A telescopic rod needs a shoe at the foot of one of its tubes, bore 8.1 x 9.6 mm with 2.8 mm corners, to guide it in the next tube, bore 9.6 x 11.1 mm with 3.55 mm corners. At full stroke the shoe stops against a bush with an opening of 8.6 x 10.1 mm, 24 mm long, and a push on the rod's head then bends the joint by 4.2 N m. The shoe also carries two rubber pads, 2.4 x 2.4 x 1.5 mm, on the sides that face across the 11.1 mm; squeezed by 0.35 mm, they hold the rod at any length. A cable coil 5.2 mm across passes through the middle and moves with each stroke. The rod is used in damp air; output is 500,000 a year.

Guiding, stopping and braking meet in one small piece, so it is moulded, in acetal. Nylon would slide as well, but 1 % of swelling in damp air is 0.11 mm on this width, more than half of the 0.2 mm of play.

The flange, 9.4 x 10.9 mm and 4 mm long, slides in the outer tube. It overlaps the bush by 0.4 mm on three sides, which makes the stop. Pushed sideways, it bears some 26 mm below the bush's mouth: 4.2 / 0.026 = 160 N, or about 11 MPa on its one plain flat. The other three sides have less to bear on, which is to be tested.

The plug, also 4 mm long, fills the foot of its own tube, which is dimpled into two seats in it.

The pads sit in pockets 1.05 mm deep, which gives the squeeze. The pockets are 4 mm wide, so the rubber has room to bulge. The bore is 5.7 mm, flared at both ends so that the coil doesn't catch. A flat on the flange keeps the moulding gate's stub off the tube, as long as the stub stands no more than 0.4 mm: with the flange pushed over to that side, 0.44 mm is left.

The model, in build123d:

```python
"""Middle shoe."""

import math
from build123d import *

DRAFT = 1.0
GATE_FLAT = 0.45  # on a rim that fits closely; with the rim pushed over to this side, room for a gate's vestige of 0.4
TUBE_SIZE = (11.5, 13, 4.5)
TUBE_STEP = 1.5
TUBE_WALL = 0.2
SHOE_PLAY = 0.1
SHOE_FLANGE = 4
SHOE_PLUG = 4
SHOE_BORE = 5.7
DIMPLE_D = 2.4
DIMPLE_DEPTH = 0.4
DIMPLE_SLOPE = 45
SHOE_DIMPLE_Z = 1.7
BRAKE_SIZE = (2.4, 2.4, 1.5)
SQUEEZE = 0.35
BRAKE_POCKET = 4
FLIP = Rot(180, 0, 0)


def sin(a):
    return math.sin(math.radians(a))


def cos(a):
    return math.cos(math.radians(a))


def taper(height, angle=DRAFT):
    return abs(height) * math.tan(math.radians(angle))


def outline(corners, plane=Plane.XY):
    """A closed wire through (u, v) or (u, v, corner radius)."""
    at, turns = [Vector(c[0], c[1]) for c in corners], []
    for k, c in enumerate(corners):
        a, b = (at[k - 1] - at[k]).normalized(), (at[(k + 1) % len(at)] - at[k]).normalized()
        half, r = a.get_angle(b) / 2, c[2] if len(c) > 2 else 0
        turns.append([at[k] + a * (r * cos(half) / sin(half)), at[k] + (a + b).normalized() * (r / sin(half) - r), at[k] + b * (r * cos(half) / sin(half))] if r else [at[k]])
    edges = []
    for turn, following in zip(turns, turns[1:] + turns[:1]):
        if len(turn) == 3:
            edges.append(Edge.make_three_point_arc(*turn))
        if (following[0] - turn[-1]).length > 1e-6:
            edges.append(Edge.make_line(turn[-1], following[0]))
    return Wire([plane * e for e in edges])


def turned(corners):
    """A body of revolution about z through (r, z)."""
    return Solid.revolve(Face(outline(corners, Plane.XZ)), 360, Axis.Z)


def peg(d, z0, z1, at=(0, 0), draft=DRAFT):
    """A round boss or core pin, d across at z0, narrowing towards z1."""
    return Pos(*at) * turned([(0, z0), (d / 2, z0), (d / 2 - taper(z1 - z0, draft), z1), (0, z1)])


def between(*wires):
    return Solid.make_loft(list(wires), ruled=True)


def prism(corners, z0, z1):
    return Solid.extrude(Face(outline(corners, Plane.XY.offset(z0))), (0, 0, z1 - z0))


def block(x, y, z0, z1, r=0, draft=0):
    """A box over the spans x and y at z0, with corners r, narrowing towards z1."""
    def level(z, t):
        (x0, x1), (y0, y1), corner = sorted(x), sorted(y), r and r - t
        return [(x0 + t, y0 + t, corner), (x1 - t, y0 + t, corner), (x1 - t, y1 - t, corner), (x0 + t, y1 - t, corner)], Plane.XY.offset(z)
    if not draft:
        return prism(level(z0, 0)[0], z0, z1)
    return between(outline(*level(z0, 0)), outline(*level(z1, taper(z1 - z0, draft))))


def span(width, middle=0):
    return middle - width / 2, middle + width / 2


def gate_flat(rim, z0, z1):
    """What a flat for the gate takes off a rim that reaches so far along x."""
    return block((rim - math.copysign(GATE_FLAT, rim), 2 * rim), span(4 * abs(rim)), z0, z1)


def tube_section(stage, inset=0):
    w, h, r = TUBE_SIZE
    t = stage * TUBE_STEP / 2 + inset
    return w - 2 * t, h - 2 * t, r - t


def tube_solid(stage, inset, z0, z1, draft=0):
    w, h, r = tube_section(stage, inset)
    return block(span(w), span(h), z0, z1, r, draft)


def on_flanks(stage, inset, levels):
    """Places on both flat sides of a tube; local z points inward."""
    return [Plane((0, k * tube_section(stage, inset)[1] / 2, z), (0, 0, 1), (0, -k, 0)).location for z in levels for k in (-1, 1)]


def dimple(d, depth):
    return peg(d, 0, depth, draft=DIMPLE_SLOPE)


def brake_seats(stage):
    """The floors of a shoe's two pockets; local z points outward."""
    return [place * FLIP for place in on_flanks(stage - 1, TUBE_WALL + BRAKE_SIZE[2] - SQUEEZE, [-SHOE_FLANGE / 2])]


def shoe_cores(stage):
    """Pockets for the brake pads and seats for the tube's dimples."""
    pockets = [place * block(span(BRAKE_SIZE[0]), span(BRAKE_POCKET), 0, 3, 0.5) for place in brake_seats(stage)]
    return pockets + [place * dimple(DIMPLE_D, DIMPLE_DEPTH) for place in on_flanks(stage, TUBE_WALL, [SHOE_DIMPLE_Z])]


stage = 2

r, flare, rim = SHOE_BORE / 2, 0.2 * (4 - stage), tube_section(stage - 1, TUBE_WALL + SHOE_PLAY)[0] / 2
with BuildPart() as slider:
    add([tube_solid(stage - 1, TUBE_WALL + SHOE_PLAY, -SHOE_FLANGE, 0), tube_solid(stage, TUBE_WALL, 0, SHOE_PLUG)])
    chamfer([e for z in (0, -1) for e in slider.edges().group_by(Axis.Z)[z]], 0.25)
    add(turned([(0, -SHOE_FLANGE), (r + flare, -SHOE_FLANGE), (r, flare - SHOE_FLANGE), (r + 0.06, SHOE_PLUG - flare), (r + flare, SHOE_PLUG), (0, SHOE_PLUG)]), mode=Mode.SUBTRACT)
    add([*shoe_cores(stage), gate_flat(rim, -SHOE_FLANGE, 0)], mode=Mode.SUBTRACT)
    if stage == 3:
        add(block(span(12), span(4.4), SHOE_PLUG, 0, draft=1), mode=Mode.SUBTRACT)

result = slider.part
```
